In a walking exoskeleton's right thigh, one member links the hip drive, the knee drive and the knee. Five a year.

Datum: the hip axis and the hip drive's output face; outward is positive, in mm.
- Hip output: pilot 46, sixteen M4 on 76; 484 N m peak. The drive's body, 92 across, begins at 5 and its housing at 35.
- A fixed 10 mm stop pin, 14.3 forward of and 64.4 below the axis, reaches from 35 in to 25. It must stop the thigh at 41.5° forward and 16.5° back.
- Knee drive 180 below: body 92, flange face at 42, sixteen M4 on 102.
- Its crank lies from −8 to 2: hub 90, eye 26 at 103.2, pointing 45° up and forward with the knee straight. Stop it at −3° and 71.5° of bend. The rod's fork spans −17 to 11.
- Knee bearing 40 x 65 x 10, 440 below, from 17 to 27. Beside it the shank turns inside 10 and the ankle drive's crank outside 33; from 43 ahead of the knee axis rearward they rise 50 and 57 above it.
- A back support passes behind: stay within 56 of the hip axis from straight back to 40° above that.
- The wearer's leg begins at −34.

Two drives and a bearing must stay parallel at three different depths. I mill them into one block of 7075-T6, as a beam 44 mm deep and mostly 100 wide, rather than stack plates.

The hip output sits on a 10 mm floor sunk into the outer side. A round boss carries the knee drive out to its flange. At the foot the beam thins to a tongue of about 16 mm, whose bearing seat leaves the ring 0.15 proud for a retainer to clamp.

The inner side is hollowed for the crank and its rod. The walls of that hollow are the knee's stops: the crank's flank meets a flat land at each end. An arc slot takes the hip's pin.

Behind the hip a flat at 52 mm and an arc no nearer than 53.5 clear the back support, upright or with the thigh swung forward.

Pockets leave a 6 mm floor. Small threads are left along the front edge and inner face.

The model, in build123d:

```python
"""Right thigh beam, drawn as the left one and mirrored at the end.

x runs down from the hip axis, z outward from the beam's inner face; the hip drive's output face lies at z = 10.
y runs to the rear in the left beam, and so to the front in the finished right one.
"""

import math
from collections import namedtuple
from functools import cache
from build123d import *

THIGH = 440
KNEE_DRIVE = 180                                # hip axis to knee module
KNEE_THROW = 73                                 # with the knee straight, the crank's pin lies this far ahead of and above the crank's axis
KNEE_CRANK = KNEE_THROW * math.sqrt(2)
RANGES = {"hip abduction": (-30, 40), "hip rotation": (-22, 30), "hip flexion": (-40, 15),
          "knee": (-3, 70), "ankle pitch": (-36, 40), "ankle roll": (-25, 20)}
OVERRUN, STOP_GAP = 1.5, 0.03                   # degrees from the end of a range to its stop, and the air that is left there
STOPS = {axis: (low - OVERRUN, high + OVERRUN) for axis, (low, high) in RANGES.items()} | {"knee": (RANGES["knee"][0], RANGES["knee"][1] + OVERRUN)}
STOP_PIN = 10
STOP_PIN_L = 24
STOP_SEAT = 14
STOP_SLOT = 11
FLEXION_STOP_R = 66
LEAD_IN = 0.5                                   # chamfer at every seat, pilot and shaft end
PITCH = {3: 0.5, 4: 0.7, 5: 0.8, 6: 1, 8: 1.25}
CLEARANCE = {3: 3.4, 4: 4.5, 5: 5.5, 6: 6.6, 8: 9}      # ISO 273, medium
COUNTERBORE = {3: 6.2, 4: 7.6, 5: 9.2, 6: 11, 8: 14.5}
GearSet = namedtuple("GearSet", "outside width pilot pcd hole cup length boss boss_t bore boss_pcd boss_screw")
CSG_32 = GearSet(outside=110, width=14, pilot=90, pcd=100, hole=5.5, cup=81, length=42, boss=52, boss_t=3.2, bore=26, boss_pcd=40, boss_screw=8)
CSG_25 = GearSet(outside=85, width=10, pilot=67, pcd=75, hole=4.5, cup=63.5, length=34, boss=40, boss_t=3, bore=20, boss_pcd=30, boss_screw=6)
FIX_COUNT = 16
Output = namedtuple("Output", "bore outside width lip nut collar rim cup_room clamp_t screw_l")
LARGE_OUTPUT = Output(bore=50, outside=80, width=13, lip=74, nut=82, collar=57, rim=83, cup_room=86, clamp_t=7, screw_l=20)
SMALL_OUTPUT = Output(bore=40, outside=65, width=10, lip=60, nut=66, collar=46, rim=59, cup_room=66.4, clamp_t=5, screw_l=16)
Size = namedtuple("Size", "set bearing outside gear seat flange flange_t output tube pilot out_pcd out_count mount_pcd mount_count mount_screw "
                          "web wall stator rotor register room spigot brake")
LARGE = Size(CSG_32, LARGE_OUTPUT, outside=120, gear=92, seat=16, flange=112, flange_t=6, output=48, tube=45, pilot=46, out_pcd=76, out_count=16,
             mount_pcd=102, mount_count=FIX_COUNT, mount_screw=4, web=88, wall=91, stator=94, rotor=64, register=100, room=112, spigot=88, brake=60)
SMALL = Size(CSG_25, SMALL_OUTPUT, outside=94, gear=72, seat=14.5, flange=89, flange_t=5, output=36.5, tube=35, pilot=40, out_pcd=52, out_count=12,
             mount_pcd=83, mount_count=12, mount_screw=3, web=68, wall=67, stator=76, rotor=50, register=CSG_25.outside, room=88, spigot=68, brake=56)
OUT_BITE = 4
Dowels = namedtuple("Dowels", "d length pcd angle hole")           # a pair, pressed half into a small hub or carrier
OUTPUT_DOWELS = Dowels(4, 8, SMALL.out_pcd, 105, 4.1)
ABDUCTION_AT = 207
THIGH_AT = 242
LINK_Y = 149
ROW_OF_THREE = (-8, 0, 8)
THIGH_W, KNEE_BOSS_D = 100, 126
BEAM_IN, BEAM_MID, BEAM_OUT, BEAM_SET_BACK, BEAM_REAR = 184, 207, 228, 42, 52
CROWN_R, CROWN_REAR, CROWN_BLEND = 70, 53.5, 40      # arc over the rear of the beam's head, its least distance from the hip axis, and its blends
CRANK_ROOM_D, CRANK_ROOM_TOP = 112, 89
TONGUE_IN, TONGUE_OUT, TONGUE_D, BEAM_HEEL, TONGUE_STEP = 205, 221, 86, 54, 61
KNEE_BEARING = (40, 65, 10)                     # crossed rollers
RETAINER_PCD = 74
RETAINER_NIP = 0.15
EDGE_ROWS = (60, 130, 245, 352)
BEAM_ROWS = (75, 311)
KNEE_HUB_D = 90
KNEE_EYE_D, KNEE_STOP = 26, (38, 56, 76)        # ramp and land along the crank's back
UP, DOWN = (0, 0, 1), (0, 0, -1)


def polar(r, angle):
    return r * math.cos(math.radians(angle)), r * math.sin(math.radians(angle))


def circle_of(pcd, count, start=0):
    return [polar(pcd / 2, start + 360 * k / count) for k in range(count)]


def spot(point, out):
    """The place of a hole or screw; out is the way from which it is drilled."""
    return Plane(origin=point, z_dir=out).location


def spots(points, z, out=UP):
    return [spot((x, y, z), out) for x, y in points]


def outline(*corners):
    """A closed figure through (x, y) or, with a rounded corner, (x, y, radius)."""
    with BuildSketch() as figure:
        with BuildLine():
            Polyline(*[c[:2] for c in corners], close=True)
        make_face()
        for x, y, *radius in corners:
            if radius:
                fillet(figure.vertices().sort_by_distance((x, y, 0))[0], radius[0])
    face = figure.sketch.face()
    return face if face.normal_at().Z > 0 else -face


def panel(x0, x1, y0, y1, radius=None):
    return outline(*[(x, y, radius) if radius else (x, y) for x, y in ((x0, y0), (x1, y0), (x1, y1), (x0, y1))])


def both_sides(*corners):
    """Corners of a figure that is symmetric about its x axis, from those of one side."""
    return [*corners, *[(x, -y, *r) for x, y, *r in reversed(corners) if y]]


def disc(d, at=(0, 0)):
    return Pos(*at) * Face(Wire.make_circle(d / 2))


def stop_slot(r, axis):
    """The way of a stop pin, symmetric about x; the pin meets its ends at the stops of this axis."""
    low, high = STOPS[axis]
    half = (high - low) / 2 - math.degrees(((STOP_SLOT - STOP_PIN) / 2 - STOP_GAP) / r)
    with BuildSketch() as figure:
        SlotArc(Edge.make_three_point_arc(polar(r, -half), (r, 0), polar(r, half)), STOP_SLOT)
    return figure.sketch.face()


def slab(figure, start, end, mode=Mode.ADD, plane=Plane.XY):
    """Extrudes a figure from start to end along the plane's normal."""
    extrude(plane.offset(start) * figure, end - start, dir=plane.z_dir, mode=mode)


def cut(figure, start, end, plane=Plane.XY):
    slab(figure, start, end, Mode.SUBTRACT, plane)


def section(*corners):
    """Half section of a round piece from (diameter, z) or, with a chamfer, (diameter, z, chamfer)."""
    points = [Vector(c[0] / 2, 0, c[1]) for c in corners]
    rim = []
    for k, (point, corner) in enumerate(zip(points, corners)):
        near = (points[k - 1], points[(k + 1) % len(points)])
        rim += [point + (n - point).normalized() * corner[2] for n in near] if len(corner) > 2 else [point]
    return Face(Wire.make_polygon(rim))


def turned(*corners):
    return Solid.revolve(section(*corners), 360, Axis.Z)


def drill(tool, places):
    add([place * tool for place in places], mode=Mode.SUBTRACT)


@cache
def plain(d, depth):
    return turned((0, 0), (d, 0), (d, -depth), (0, -depth))


@cache
def tapped(d, depth):
    """A blind thread, with three pitches of core hole under it."""
    core, floor = d - PITCH[d], -depth - 3 * PITCH[d]
    return turned((0, 0), (d, 0), (d, -depth), (core, -depth), (core, floor), (0, floor))


@cache
def counterbored(d, sink, grip):
    """Placed where the head bears."""
    return turned((0, sink), (COUNTERBORE[d], sink), (COUNTERBORE[d], 0), (CLEARANCE[d], 0), (CLEARANCE[d], -grip), (0, -grip))


@cache
def seat(d, depth, through=False):
    """A bore that fits, with its lead-in."""
    far = [(d, LEAD_IN - depth), (d + 2 * LEAD_IN, -depth)] if through else [(d, -depth)]
    return turned((0, 0), (d + 2 * LEAD_IN, 0), (d, -LEAD_IN), *far, (0, -depth))


def mount_holes(size):
    """Threads in the carrier's flange, for the link that carries it."""
    return circle_of(size.mount_pcd, size.mount_count)


def output_holes(size):
    return circle_of(size.out_pcd, size.out_count)


def dowel_points(pair, turn=0):
    return [polar(pair.pcd / 2, turn + s * pair.angle) for s in (-1, 1)]


def dowel_hole(pair):
    """Diameter and depth of the hole that a gear's dowel slips into."""
    return pair.hole, pair.length / 2 + 1


def blend(plan, radius):
    """Rounds the hollow corners of a plan, as the cutter leaves them."""
    face, hollow = plan.face(), []
    for corner in face.outer_wire().vertices():
        inside = sum(face.is_inside(Vector(corner) + polar(0.5, a + 5)) for a in range(0, 360, 10))
        hollow += [corner] * (inside > 19)
    return face.fillet_2d(radius, hollow)


def joined(*figures, radius=8):
    with BuildSketch() as plan:
        add(figures)
    return blend(plan.sketch, radius)


def output_face(size, z, sink, out=DOWN):
    """Pilot bore and bolt circle for a gear's output at z; the heads bear sink from it."""
    way = out[2]
    drill(seat(size.pilot, 45), [spot((0, 0, z), (0, 0, -way))])
    drill(counterbored(4, 15, sink), spots(output_holes(size), z + way * sink, out))
    if size is SMALL:
        drill(seat(*dowel_hole(OUTPUT_DOWELS)), spots(dowel_points(OUTPUT_DOWELS), z, (0, 0, -way)))


LINK_OUTPUT = ABDUCTION_AT - LARGE.output - LINK_Y
LINK_OUTPUT_GRIP = LINK_OUTPUT - OUT_BITE
STOP_SLOT_DEPTH = STOP_PIN_L - STOP_SEAT


def by_flank(hub, eye, throw, rise, off, along):
    """A point off from a crank's axis, square to its upper (off > 0) or lower flank, and along that; the crank points forward and rises by this angle."""
    slope = rise - math.copysign(math.degrees(math.asin((hub - eye) / 2 / throw)), off)
    (ox, oy), (ax, ay) = polar(off, 180 - slope), polar(along, 270 - slope)
    return ox + ax, oy + ay


def by_knee_crank(knee, off, along):
    x, y = by_flank(KNEE_HUB_D, KNEE_EYE_D, KNEE_CRANK, 45 - knee, off, along)
    return KNEE_DRIVE + x, y


KNEE_GEAR_SEAT = THIGH_AT - LARGE.flange_t - BEAM_IN
KNEE_GEAR_SCREWS = spots([(KNEE_DRIVE + x, y) for x, y in mount_holes(LARGE)], KNEE_GEAR_SEAT - 10, DOWN)
RETAINER_HOLES = circle_of(RETAINER_PCD, 6)


def edge_holes(z, sides=(-1, 1)):
    return [spot((x, s * THIGH_W / 2, z), (0, s, 0)) for x in EDGE_ROWS for s in sides]


BEAM_EDGE_HOLES = edge_holes(BEAM_MID - BEAM_IN + 8, (-1,))


def make_left_thigh_beam():
    half, mid, out, tongue = THIGH_W / 2, BEAM_MID - BEAM_IN, BEAM_OUT - BEAM_IN, TONGUE_OUT - BEAM_IN - RETAINER_NIP
    room, above, flank, (straight, bent) = CRANK_ROOM_D / 2, KNEE_DRIVE - CRANK_ROOM_TOP, KNEE_HUB_D / 2 + STOP_GAP, STOPS["knee"]
    with BuildPart() as beam:
        shaft = outline(*both_sides((0, half), (THIGH - 80, half, 20), (THIGH - 64, TONGUE_D / 2, 20), (THIGH, TONGUE_D / 2)))
        slab(joined(disc(LARGE.outside), disc(KNEE_BOSS_D, (KNEE_DRIVE, 0)), disc(TONGUE_D, (THIGH, 0)), shaft, radius=10), 0, out)
        slab(disc(LARGE.outside, (KNEE_DRIVE, 0)), out, KNEE_GEAR_SEAT)
        cut(panel(-40, 40, BEAM_REAR, 70), 0, out)                            # clears the back plate with the hip turned in
        crown = disc(2 * CROWN_R, polar(CROWN_REAR - CROWN_R, 90 - RANGES["hip flexion"][0]))
        cut(panel(-CROWN_R, 0, -CROWN_R, CROWN_R) - crown, 0, out)            # and with the thigh swung forward as well
        fillet([edge for edge in beam.edges().filter_by(Axis.Z) if edge.center().X < 0], CROWN_BLEND)
        cut(panel(THIGH - BEAM_HEEL, THIGH + 50, -60, 60), 0, TONGUE_IN - BEAM_IN)
        cut(panel(THIGH - TONGUE_STEP, THIGH + 50, -60, 60), tongue, out)
        # room for the knee crank and its rod; the crank's flanks meet a land at each end of the knee's range
        cut(disc(CRANK_ROOM_D, (KNEE_DRIVE, 0)), 0, mid)
        ramp, *land = KNEE_STOP
        upper = [(*by_knee_crank(straight, room, ramp), 12), *[(*by_knee_crank(straight, flank, along), 2) for along in land]]
        lower = [by_knee_crank(bent, -flank, along) for along in (88, 0)]
        cut(outline(by_knee_crank(straight, room, 0), *upper, (above, -half - 1), (above, -80), *lower, (KNEE_DRIVE, 0)), 0, mid)
        cut(panel(KNEE_DRIVE, THIGH + 50, -80, -BEAM_SET_BACK), 0, mid)
        # lightening pockets
        cut(outline((79, -18, 7), (92, -18, 7), (123, 36, 7), (79, 36, 7)), 6, out)
        cut(panel(KNEE_DRIVE + 68, THIGH - 68, -36, 36, 8), 6, out)
        # hip output, knee module and knee bearing
        hip_face = THIGH_AT - LARGE.output - BEAM_IN
        cut(disc(LARGE.gear + 4), hip_face, out)
        output_face(LARGE, hip_face, LINK_OUTPUT_GRIP)
        cut(stop_slot(FLEXION_STOP_R, "hip flexion"), out - STOP_SLOT_DEPTH, out)
        drill(seat(LARGE.gear, KNEE_GEAR_SEAT - mid), [spot((KNEE_DRIVE, 0, KNEE_GEAR_SEAT), UP)])
        drill(counterbored(4, KNEE_GEAR_SEAT - 10 - mid, 10), KNEE_GEAR_SCREWS)
        drill(seat(KNEE_BEARING[1], KNEE_BEARING[2] - RETAINER_NIP), [spot((THIGH, 0, tongue), UP)])     # the ring stands proud, and the retainer clamps it
        cut(disc(KNEE_BEARING[1] - 7, (THIGH, 0)), 0, tongue)
        drill(tapped(3, 7.5), spots([(THIGH + x, y) for x, y in RETAINER_HOLES], tongue))
        drill(tapped(3, 5), BEAM_EDGE_HOLES)
        for row, hole in zip(BEAM_ROWS, (tapped(3, 6), plain(3, 6))):
            drill(hole, spots([(row, y) for y in ROW_OF_THREE], 0, DOWN))
    return beam.part


piece = make_left_thigh_beam()

result = mirror(piece, Plane.XZ)
```
